This piece closes the motor pod at the end of a quadcopter arm from below, and carries the motor's speed controller. Datum: the point where motor axis and arm axis cross; x along the arm, z up.

- Arm: 25 mm carbon tube, to be gripped between this piece and the motor mount.
- Motor mount above: 66 x 48 mm, corners 8 mm, underside at z = 0.3, with M3 threads 9 mm deep at (±27, ±17.5).
- Speed controller: 66 x 38 x 19 mm, 74 g, finned underneath. Leads leave straight from both ends. Two M3 x 25 screws pass up through it at (0, ±15.5) and reach 9 mm beyond its top.

Thrust is 104 N upward and motor torque 3.4 N m. The controller needs moving air, and rain must not collect. 240 a year.

I mill it from 6061-T6 as the lower half of a clamp. Its top stops 0.3 mm below the arm's axis, so 0.6 mm stays open to the mount and the four M3 screws really squeeze the tube. Thrust puts only 26 N on each.

The controller goes into a bay in the underside, 38.6 mm wide and 19 mm deep, open below and at both ends. Its fins lie in the air and its leads pass through no hole. The bay's mouth has a 0.3 mm lead-in.

Above the bay an 8 mm bridge crosses the pod and takes the controller's two screws. The windows on either side of it save weight and let water out; the side walls are 2 mm there.

The clamp screws seat 9 mm below the arm's axis and are reached through the bay. The controller therefore has to come out before the pod can be opened.

CAD program (CadQuery, mm):

```python
"""Controller housing."""

import cadquery as cq

ARM_D = 25
SPLIT = 0.6
POD_L = 66
POD_W = 48
POD_R = 8
POD_DOWN = 36
POD_ROOM = (46, 44)
POD_ROOM_R = 6.5
POD_BRIDGE = 8
POD_SCREW = (27, 17.5)
POD_SEAT = 9
HEAD_BORE = 6
ESC = (66, 38, 19)
ESC_SCREW = 15.5
ESC_THREAD = 11
BAY_W, BAY_LEAD_IN = 38.6, 0.3
BAY_Z = ESC[2] - POD_DOWN
PITCH = {2.5: 0.45, 3: 0.5, 4: 0.7, 6: 1}
CLEAR = {2.5: 2.9, 3: 3.4, 4: 4.5, 6: 6.6}


def four(x, y):
    return [(x, y), (-x, y), (-x, -y), (x, -y)]


def bore(points, z, d, depth):
    return cq.Workplane("XY", origin=(0, 0, z)).pushPoints(points).circle(d / 2).extrude(depth)


def tapped(points, z, d, depth):
    """A blind thread, drilled three pitches deeper."""
    return bore(points, z, d, depth).union(bore(points, z, d - PITCH[d], depth + 3 * PITCH[d]))


def pod_windows():
    """Either side of the bridge that the controller is screwed to; they also drain the pod."""
    return (
        cq.Workplane("XY")
        .rarray((POD_ROOM[0] + POD_BRIDGE) / 2, 1, 2, 1)
        .rect((POD_ROOM[0] - POD_BRIDGE) / 2, POD_ROOM[1])
        .extrude(-POD_DOWN)
        .edges("|Z")
        .fillet(POD_ROOM_R)
    )


arm = cq.Workplane("YZ").circle(ARM_D / 2).extrude(POD_L / 2, both=True)

bay = (
    cq.Workplane("YZ")
    .polyline([
        (-BAY_W / 2, BAY_Z),
        (BAY_W / 2, BAY_Z),
        (BAY_W / 2, BAY_LEAD_IN - POD_DOWN),
        (BAY_W / 2 + BAY_LEAD_IN, -POD_DOWN),
        (-BAY_W / 2 - BAY_LEAD_IN, -POD_DOWN),
        (-BAY_W / 2, BAY_LEAD_IN - POD_DOWN),
    ])
    .close()
    .extrude(POD_L / 2, both=True)
)

housing = (
    cq.Workplane("XY", origin=(0, 0, -POD_DOWN))
    .rect(POD_L, POD_W)
    .extrude(POD_DOWN - SPLIT / 2)
    .edges("|Z")
    .fillet(POD_R)
    .cut(pod_windows())
    .cut(arm)
    .cut(bay)
    .cut(bore(four(*POD_SCREW), 0, CLEAR[3], -POD_DOWN))
    .cut(bore(four(*POD_SCREW), -POD_SEAT, HEAD_BORE, -POD_DOWN))
    .cut(tapped([(0, -ESC_SCREW), (0, ESC_SCREW)], BAY_Z, 3, ESC_THREAD))
)

result = housing
```
